Please design the plate that carries a drone's tilting motor between two side arms.

Heights are from the tilt axis. The motor's base, 32 mm across, sits at 19.5 mm. It has four M3 threads, 4.5 mm deep, evenly spaced on a 19 mm circle. Its 5 mm shaft ends at the base and needs free room behind it. The arms' inner faces are 28 mm apart. Each is 3 mm thick and has two screw holes for M2, at 17.5 mm height, 12.5 mm ahead of and behind the axis. Below, the servo's corner sweeps a radius of 12.8 mm about the axis.

Full throttle means 24.7 N of thrust and 0.42 N m of torque, with constant vibration. Two per aircraft, 6,000 a year.

Strength hardly matters here: 24.7 N across a 28 mm span bends the plate to about 3 MPa. The side threads set the thickness. M2 holes on the middle line of a 4 mm plate keep 1 mm of metal above and below, and put the underside at 15.5 mm, 2.7 mm clear of the servo's corner.

The plate is milled from aluminium bar with its underside up, then tapped from the sides in a jig and anodised. Plastic would creep under the small screws as the motor shakes.

It measures 28 x 32 mm, so it fills the space between the arms and backs nearly all of the motor base. The four motor holes are 3.2 mm, countersunk to 6.8 mm from below, which keeps the underside flat. M3 x 8 screws then reach 4 mm into the motor.

The M2 holes are 7 mm deep and pass the countersinks with more than 1 mm between. An 8 mm hole in the middle frees the shaft's end.

The model, in FreeCAD:

```python
"""Motor plate. z = 0 is its underside, 15.5 mm above the tilt axis; the motor sits on the upper face."""

import FreeCAD as App
import Part
from FreeCAD import Vector

SIDES = (1, -1)  # left, right
CAGE_HALF = 14
CAGE_L = 32
CAGE_PLATE_T = 4
CAGE_SCREW_Y = 12.5
MOTOR_CIRCLE = 19
MOTOR_HOLE_D = 3.2
MOTOR_SINK = 6.8
SHAFT_ROOM = 8

MOTOR_HOLES = [(x * MOTOR_CIRCLE / 8 ** 0.5, y * MOTOR_CIRCLE / 8 ** 0.5) for x in SIDES for y in SIDES]

plate = Part.makeBox(2 * CAGE_HALF, CAGE_L, CAGE_PLATE_T, Vector(-CAGE_HALF, -CAGE_L / 2, 0))
plate = plate.cut(Part.makeCylinder(SHAFT_ROOM / 2, CAGE_PLATE_T))

for x, y in MOTOR_HOLES:  # the motor's 19 mm bolt circle
    plate = plate.cut(Part.makeCylinder(MOTOR_HOLE_D / 2, CAGE_PLATE_T, Vector(x, y, 0)))
    # 90 degree countersink, open at the underside
    plate = plate.cut(Part.makeCone(MOTOR_SINK / 2, 0, MOTOR_SINK / 2, Vector(x, y, 0)))

for x in SIDES:
    for y in SIDES:
        start = Vector(x * CAGE_HALF, y * CAGE_SCREW_Y, CAGE_PLATE_T / 2)
        plate = plate.cut(Part.makeCylinder(1, 7, start, Vector(-x, 0, 0)))  # M2

result = plate
Part.show(result)
```
